A 100 A terminal holds its cable by pulling it against a fixed copper tongue, 10 mm wide and 3 mm thick. An M6 × 1 screw bears on the tongue's front; the part to design carries the screw's thread, reaches round the tongue and lifts the cable against its back.

- Cable: 35 mm² flexible, 9.2 mm across, down to comb pins 1.5 mm thick.
- Tightening torque 3.5 N·m, so about 2.9 kN of pull (T/0.2d).
- The screw doesn't travel. Its head stands 14.5 mm in front of the tongue, and a wall 11.5 mm behind the tongue.
- The pocket is 15.4 mm wide, with its nearer side 7.4 mm from the screw's axis. It is 10.1 mm long in the cable's direction, of which the shutter's plate takes 0.9 mm at the cable's end, and must stop the part turning.
- An insulating shutter travels along on two pegs, 2 × 2.28 mm and 0.9 mm long. They enter from the cable's side, 6.2 mm each side of the axis and 7.7 mm in front of the clamping face.
- Dry indoor air; 600,000 a year.

The pull of 2.9 kN has to pass round the tongue, so the part is a closed loop. I fold it from 2 mm mild steel strip, 8.8 mm wide, which suits 600,000 a year; it is then tapped, case-hardened and zinc-plated.

The strip's two ends overlap in front of the tongue, and the thread runs through both. That gives 4 mm of M6 thread, four turns, where a single layer would give two. Each side wall pulls on its own flap.

Inside, the loop is 10.4 mm wide, which leaves the tongue 0.2 mm each side. It opens to 9.4 mm for the cable and closes to 1 mm, below the thinnest pin. Fully closed, its front is still 1 mm short of the screw's head. At 14.4 mm wide it can't turn in its pocket.

A notch 2.4 mm wide and 1.6 mm deep in each wall takes a shutter peg. There the two walls keep 28.8 mm² and carry about 101 MPa on average. The floor bends under the cable, so the torque is to be tested.

The part in build123d (millimetres):

```python
"""Cage. Folded from strip, and tapped through both flaps. Two notches carry the shutter along.

Z is the screw's axis and points to the front, with z = 0 on the back of the floor. The cable enters from +Y
"""

from build123d import *

SLACK = 0.3
COPPER_T = 3
CAGE_W, CAGE_L, CAGE_T, CAGE_R, CAGE_GAP, FLAP_GAP = 14.4, 8.8, 2, 1.6, 1, 0.05
OPENING = 9.4
NOTCH_W = 2.4
NOTCH_DEPTH = 1.6
CAGE_NUT = 2 * CAGE_T + FLAP_GAP
CAGE_H = CAGE_T + OPENING + COPPER_T + CAGE_GAP + CAGE_NUT
SCREW_D = 6
CUT = Mode.SUBTRACT
CAGE_X, FLAP_END = (CAGE_W - CAGE_T) / 2, CAGE_W / 2 - CAGE_T - CAGE_R + SLACK
CAGE_LINE = [(FLAP_END, CAGE_H - CAGE_NUT + CAGE_T / 2), (-CAGE_X, CAGE_H - CAGE_NUT + CAGE_T / 2), (-CAGE_X, CAGE_T / 2),
             (CAGE_X, CAGE_T / 2), (CAGE_X, CAGE_H - CAGE_T / 2), (-CAGE_X, CAGE_H - CAGE_T / 2)]

with BuildPart() as cage:
    with BuildSketch(Plane.XZ):
        with BuildLine():
            FilletPolyline(*CAGE_LINE, radius=CAGE_R + CAGE_T / 2)
        trace(line_width=CAGE_T)
    extrude(amount=CAGE_L / 2, both=True)
    ends = [cage.faces().sort_by_distance((x, 0, z))[0] for x, z in (CAGE_LINE[0], CAGE_LINE[-1])]
    fillet([edge for end in ends for edge in end.edges().filter_by(Axis.Z)], CAGE_T / 2)
    with BuildSketch(Plane.YZ):
        with Locations((CAGE_L / 2, CAGE_H / 2)):
            RectangleRounded(2 * NOTCH_DEPTH, NOTCH_W, CAGE_T / 2)
    extrude(amount=CAGE_W, both=True, mode=CUT)
    with Locations((0, 0, CAGE_H)):
        Hole(SCREW_D / 2, CAGE_NUT)

result = cage.part
```
